- A replaceable lining that keeps soft filament from sticking in the steel throat of a print head.
- Datum: the throat's lower end, where the nozzle's flat rear face closes it.
- Seat: 3.1 mm bore, 30 mm deep from the datum, ending at a flat shoulder.
- Beyond the shoulder, and in the nozzle, the path has a 2 mm bore.
- Filament: 1.75 mm, sliding through in both directions.
- Lower end at up to 210 °C, with melt at up to 26 MPa; upper end cooled.
- No melt may collect at either end of the part.
- It is pushed in by hand, cold; the nozzle is screwed on afterwards.
- 20,000 a year, plus spares.

PTFE is the usual choice where plastic must not stick, and it stands 210 °C. It also sets an upper limit of about 230 °C, which this filament does not need.

Tube of 3 mm outside and 2 mm bore can be bought, so the only work is a square cut at each end. The bore continues the 2 mm path without a step. The 0.1 mm of play in the seat lets the liner slide in cold; where it is hot, it swells and fills the seat.

Length is what seals it. At 30.5 mm it is 0.5 mm longer than its seat, so the nozzle squeezes it against the shoulder and no gap is left for melt at either end. It wears, and is replaced with the nozzle off.

CAD program (CadQuery, mm):

```python
"""Liner."""

import cadquery as cq

BORE_D = 2
LINER_D = 3
LINER_L = 30
LINER_SQUEEZE = 0.5  # cut long, so that the nozzle presses it home and leaves no gap

liner = (
    cq.Workplane("XY")
    .circle(LINER_D / 2)
    .circle(BORE_D / 2)
    .extrude(LINER_L + LINER_SQUEEZE)
)

result = liner
```
